- Closes the gear room of a small servo and mounts it on a panel. 50,000 a year, −15 to 70 °C.
- Datum: centre of the case outline, z up from the servo's base, mm.
- Panel face at z 26.7. Its screws need four 4.5 holes on 49.5x10, open to the ends; 60 is free along the panel. Stall torque of 1.52 N m goes into them.
- The case below has a 40.3x20.1 outline and a lip 39.0x18.8, 0.8 high, above z 26.7. Six crush ribs on the lip, 39.18x18.98 over their feet, take up its play and centre the cover. Four 2 mm thread-forming screws rise at (±17.7, ±7.6) to z 33.8.
- Output, x −10.1: bearing 6x10x2.5 from z 35.4, loaded with 213 N; 6 mm shaft passes out; horn turns above z 39.
- Brass bushes, 4 diameter and 1.7 long, from z 35.3 at x 0.9 and 9.9.
- Gears inside: radius 8.6 round the output to z 32.7; 7.3 round x 0.9 to z 35.2; 5 round x 9.9 to z 32.7, then 2.6 to z 35.2.

The cover has to hold a bearing and two pin ends in line with the case below and carry the torque into the panel, so tabs, walls and seats are one PA6-GF30 moulding.

The roof's edge can stay at z 35.7, but the gear at x 0.9 reaches 35.2. A hood to 37.8 rises there and swells to a drum round the output. The bearing seat is 9.95 mm, 0.05 tight, in a 1.2 mm wall. A rib ties it to both bush bosses, because the pins pull against the shaft.

The stall torque alone puts 1.52 / 0.0495 = 31 N on each pair of tab holes, and the linkage's pull on the horn adds to it. The tabs are 2.5 mm thick, with a centre rib 1.5 mm wide that slopes from 1.8 mm high at the wall to 0.9 at the tip. Slots of 2.7 mm open the holes to the ends.

Corner columns have 1.6 mm pilot holes, 0.6 mm deeper than the screw points, so the screws can't bottom.

The part in CadQuery (millimetres):

```python
"""Top cover."""

import math
import cadquery as cq

CASE_L, CASE_W, CASE_H, CORNER_R = 40.3, 20.1, 38.9, 1.3
UPPER_SEAM = 26.7
BEVEL_H = 1.8
SHOULDER_Z, STEP_Z, STEP_INSET = 35.3, 35.7, 0.6
HOOD_W, HOOD_Z, HOOD_END, DRUM_R, ARC_R = 17.4, 37.8, 14.0, 9.8, 6.3
HOOD_BLEND_R, SOFT_R = 4.0, 0.15
PAD_START, PAD_Z, TONGUE_R = 1.7, 38.3, 2.9
RECESS_RIM, RECESS_DEPTH = 0.8, 0.2
DIMPLE_X, DIMPLE_D, PIP_D = 5.4, 2.0, 1.0
BOSS_D, BOSS_Z, CROWN_D, SHAFT_HOLE_D = 13.1, 38.5, 11.2, 6.3
TAB_SPAN, TAB_W, TAB_T, TAB_R = 54.0, 19.6, 2.5, 1.2
MOUNT_X, MOUNT_Y, MOUNT_D, MOUNT_SLOT = 49.5, 10.0, 4.5, 2.7  # standard servo mounting pattern
RIB_W, RIB_ROOT, RIB_TIP = 1.5, 1.8, 0.9
DRAFT, DEEP_DRAFT, SHUT_DRAFT = 1.0, 0.6, 3.0
WALL = 1.2
SKIRT = 0.6
LAP_H = 0.8
SCREW_X = 17.7
SCREW_Y = 7.6
SCREW_L = 32
SCREW_HOLE = 2.2
PILOT_D = 1.6
TIP_ROOM = 0.6  # beyond the point of a tapping screw
COLUMN_R = 2.0
LEAD_IN, INSIDE_R = 0.3, 0.25
OUTPUT_X = -10.1
MIDDLE_X = OUTPUT_X + 11.0
MOTOR_X = MIDDLE_X + 9.0  # the outer pin stands over the motor
WHEEL_3_Z = 33.3
WHEEL_3_T = 1.8
THRUST = 0.1
FLOAT = 0.1
BUSH_D = 4.0
BUSH_L = 1.7
BUSH_BOSS_D = 6.2
SEAT_PRESS = 0.05
EDGE = 0.1
UPPER_BEARING = (6.0, 10.0, 2.5)
UPPER_BEARING_Z = 35.4
RING_T = 0.6
CORNERS = [(sx * SCREW_X, sy * SCREW_Y) for sx in (-1, 1) for sy in (-1, 1)]
UPPER_BUSH_Z = WHEEL_3_Z + WHEEL_3_T + THRUST + FLOAT


def lean(height, angle=DEEP_DRAFT):
    return height * math.tan(math.radians(angle))


def plate(length, width, radius, start, end, angle=0.0):
    """A plate with rounded corners from height start to end, with its sides leaning in by the draft."""
    outline = cq.Sketch().rect(length, width).vertices().fillet(radius)
    return cq.Workplane().placeSketch(outline).extrude(end - start, taper=angle).translate((0, 0, start))


def case_block(inset, start, end, angle=0.0):
    return plate(CASE_L - 2 * inset, CASE_W - 2 * inset, max(CORNER_R - inset, 0.4), start, end, angle)


def cone(x, z, lower_r, upper_r, height):
    return cq.Workplane(obj=cq.Solid.makeCone(lower_r, upper_r, height, cq.Vector(x, 0, z)))


def turned(*profile):
    """A tool turned round the Z axis from (radius, height) points."""
    return cq.Workplane("XZ").polyline(profile).close().revolve(360, (0, 0, 0), (0, 1, 0))


def drafted(lower, upper, start, end):
    """Straight sides from the lower outline at height start to the upper one at height end."""
    sections = [
        lower.val().moved(cq.Location((0, 0, start))),
        upper.val().moved(cq.Location((0, 0, end))),
    ]
    return cq.Workplane(obj=cq.Solid.makeLoft(sections, True))


def room_outline(wall, column_r=COLUMN_R, corner_r=0.4):
    """The inside of a case part, with a screw column in each corner."""
    x, y = CASE_L / 2 - wall, CASE_W / 2 - wall
    column_x, column_y = SCREW_X - column_r, SCREW_Y - column_r
    corner = [
        (x, column_y - corner_r), (x - corner_r, column_y),
        (SCREW_X, column_y), (column_x, SCREW_Y),
        (column_x, y - corner_r), (column_x - corner_r, y),
    ]
    half = corner + [(-px, py) for px, py in reversed(corner)]
    points = half + [(-px, -py) for px, py in half]
    outline = cq.Workplane().moveTo(*points[-1])
    for arc_start, arc_end in zip(points[::2], points[1::2]):
        outline = outline.lineTo(*arc_start).tangentArcPoint(arc_end, relative=False)
    return outline.close()


def hood_outline(inset=0.0):
    """A drum round the output, blended into a box."""
    drum_r, blend_r = DRUM_R - inset, HOOD_BLEND_R + inset
    end, side = HOOD_END - inset, HOOD_W / 2 - inset
    reach = drum_r + blend_r
    blend_dx = math.sqrt(reach**2 - (side + blend_r) ** 2)
    blend_x = OUTPUT_X + blend_dx
    drum_x = OUTPUT_X + blend_dx * drum_r / reach
    drum_y = (side + blend_r) * drum_r / reach
    return (
        cq.Workplane()
        .moveTo(end, side)
        .lineTo(blend_x, side)
        .tangentArcPoint((drum_x, drum_y), relative=False)
        .threePointArc((OUTPUT_X - drum_r, 0), (drum_x, -drum_y))
        .tangentArcPoint((blend_x, -side), relative=False)
        .lineTo(end, -side)
        .close()
    )


def hood(inset, start, end, radius):
    """The raised roof over the gears: a drum round the output, a box, and an arc round the outer pin."""
    slope = lean(end - start, DRAFT)
    arc = cone(MOTOR_X, start, ARC_R - inset, ARC_R - inset - slope, end - start)
    return (
        drafted(hood_outline(inset), hood_outline(inset + slope), start, end)
        .union(arc.rotate((MOTOR_X, 0, 0), (MOTOR_X, 0, 1), 180))
        .faces(">Z").edges().fillet(radius)
    )


seat_z, roof_z = UPPER_SEAM + LAP_H, HOOD_Z - WALL
bearing_top = UPPER_BEARING_Z + UPPER_BEARING[2]
seat_r = (UPPER_BEARING[1] - SEAT_PRESS) / 2
pad_w, pad_end = HOOD_W - 2 * lean(HOOD_Z - SHOULDER_Z, DRAFT), HOOD_END - lean(HOOD_Z - SHOULDER_Z, DRAFT)

# mounting tabs with open holes and sloping ribs
tab_top, rib_end = UPPER_SEAM + TAB_T, TAB_SPAN / 2 - EDGE
tab_lean = lean(TAB_T, DRAFT)
slot = (
    cq.Workplane("YZ", origin=(TAB_SPAN / 2 - MOUNT_D / 2, 0, 0))
    .polyline([
        (-MOUNT_SLOT / 2, UPPER_SEAM), (MOUNT_SLOT / 2, UPPER_SEAM),
        (MOUNT_SLOT / 2 + tab_lean, tab_top), (-MOUNT_SLOT / 2 - tab_lean, tab_top),
    ])
    .close()
    .extrude(MOUNT_D)
)
mount = cone(MOUNT_X / 2, UPPER_SEAM, MOUNT_D / 2, MOUNT_D / 2 + tab_lean, TAB_T).union(slot)
cover = plate(TAB_SPAN, TAB_W, TAB_R, UPPER_SEAM, tab_top, DRAFT)
for turn in (0, 180):
    for y in (-MOUNT_Y / 2, MOUNT_Y / 2):
        cover = cover.cut(mount.translate((0, y, 0)).rotate((0, 0, 0), (0, 0, 1), turn))
cover = cover.faces(">Z").edges().fillet(SOFT_R)
ribs = (
    cq.Workplane("XZ")
    .polyline([
        (-rib_end, tab_top - SOFT_R), (rib_end, tab_top - SOFT_R), (rib_end - EDGE, tab_top + RIB_TIP),
        (CASE_L / 2 - WALL / 2, tab_top + RIB_ROOT), (WALL / 2 - CASE_L / 2, tab_top + RIB_ROOT),
        (EDGE - rib_end, tab_top + RIB_TIP),
    ])
    .close()
    .extrude(RIB_W / 2, both=True)
)
cover = cover.union(ribs)

# walls, inset step and gear hood
walls = case_block(0, UPPER_SEAM, SHOULDER_Z, DEEP_DRAFT).faces(">Z").edges().fillet(SOFT_R)
cover = (
    cover.union(walls)
    .union(case_block(STEP_INSET, SHOULDER_Z, STEP_Z, SHUT_DRAFT))
    .union(hood(0, SHOULDER_Z, HOOD_Z, SOFT_R))
)

# pad with its tongue, label recess and gate dimple
pad_h = PAD_Z - SHOULDER_Z
pad = (
    cq.Workplane(origin=((PAD_START + HOOD_END) / 2, 0, SHOULDER_Z))
    .rect(HOOD_END - PAD_START, HOOD_W)
    .extrude(pad_h, taper=DRAFT)
    .union(cone(MIDDLE_X, SHOULDER_Z, TONGUE_R, TONGUE_R - lean(pad_h, DRAFT), pad_h))
)
recess = plate(
    pad_end - PAD_START - 2 * RECESS_RIM, pad_w - 2 * RECESS_RIM, 0.4, PAD_Z - RECESS_DEPTH, PAD_Z
).translate(((PAD_START + pad_end) / 2, 0, 0))
dimple_z = PAD_Z - 2 * RECESS_DEPTH
cover = (
    cover.union(pad)
    .cut(recess)
    .cut(cone(DIMPLE_X, dimple_z, DIMPLE_D / 2 - RECESS_DEPTH, DIMPLE_D / 2, RECESS_DEPTH))
    .union(cone(DIMPLE_X, dimple_z, PIP_D / 2, PIP_D / 2 - EDGE, 2 * RECESS_DEPTH))
)

# stepped boss round the spline
for diameter, foot, top in ((BOSS_D, HOOD_Z, BOSS_Z), (CROWN_D, BOSS_Z, CASE_H)):
    boss = cone(OUTPUT_X, foot, diameter / 2, diameter / 2 - lean(top - foot, SHUT_DRAFT), top - foot)
    cover = cover.union(boss.faces(">Z").edges().fillet(SOFT_R))

# gear room and the rebate for the middle case's lip
room_top = STEP_Z - WALL
room_lean = lean(room_top - seat_z)
room = (
    drafted(
        room_outline(WALL, COLUMN_R - EDGE),
        room_outline(WALL + room_lean, COLUMN_R - EDGE + room_lean, 0.4 - room_lean),
        seat_z,
        room_top,
    )
    .faces(">Z").edges().fillet(INSIDE_R)
)
cover = (
    cover.cut(case_block(SKIRT, UPPER_SEAM, seat_z))
    .cut(room)
    .cut(hood(WALL, room_top - INSIDE_R, roof_z, INSIDE_R))
)

# bearing housing and pin bosses, tied by a rib
boss_h = roof_z - UPPER_BEARING_Z
boss_lean = lean(boss_h, DRAFT)
housing_r, pin_r = UPPER_BEARING[1] / 2 + WALL, BUSH_BOSS_D / 2
tie = (
    cq.Workplane("YZ", origin=(OUTPUT_X, 0, 0))
    .polyline([
        (boss_lean - WALL / 2, UPPER_BEARING_Z), (WALL / 2 - boss_lean, UPPER_BEARING_Z),
        (WALL / 2, roof_z), (-WALL / 2, roof_z),
    ])
    .close()
    .extrude(MOTOR_X - OUTPUT_X)
)
motor_boss = cone(MOTOR_X, UPPER_BEARING_Z, pin_r - boss_lean, pin_r, boss_h)
bosses = (
    tie.union(cone(OUTPUT_X, UPPER_BEARING_Z, housing_r - boss_lean, housing_r, boss_h))
    .union(cone(MIDDLE_X, UPPER_BEARING_Z, pin_r - boss_lean, pin_r, boss_h))
    .union(motor_boss.rotate((MOTOR_X, 0, 0), (MOTOR_X, 0, 1), 180))
)
ring_r = UPPER_BEARING[1] / 2 - RING_T
bearing_bore = turned(
    (0, UPPER_BEARING_Z), (seat_r + LEAD_IN, UPPER_BEARING_Z), (seat_r, UPPER_BEARING_Z + LEAD_IN),
    (seat_r, bearing_top), (ring_r, bearing_top), (ring_r, bearing_top + EDGE),
    (SHAFT_HOLE_D / 2, bearing_top + EDGE), (SHAFT_HOLE_D / 2, CASE_H + 1), (0, CASE_H + 1),
)
cover = cover.union(bosses).cut(bearing_bore.translate((OUTPUT_X, 0, 0)))
bush_bore = turned(
    (0, UPPER_BEARING_Z), (BUSH_D / 2 + LEAD_IN / 2, UPPER_BEARING_Z), (BUSH_D / 2, UPPER_BEARING_Z + LEAD_IN),
    (BUSH_D / 2, UPPER_BUSH_Z + BUSH_L), (0, UPPER_BUSH_Z + BUSH_L),
)
for x in (MIDDLE_X, MOTOR_X):
    cover = cover.cut(bush_bore.translate((x, 0, 0)))

# pilot holes for the case screws
pilot_top = BEVEL_H + SCREW_L + TIP_ROOM
pilot = turned(
    (0, seat_z), (SCREW_HOLE / 2, seat_z), (PILOT_D / 2, seat_z + LEAD_IN),
    (PILOT_D / 2, pilot_top), (0, pilot_top),
)
for x, y in CORNERS:
    cover = cover.cut(pilot.translate((x, y, 0)))

result = cover
```
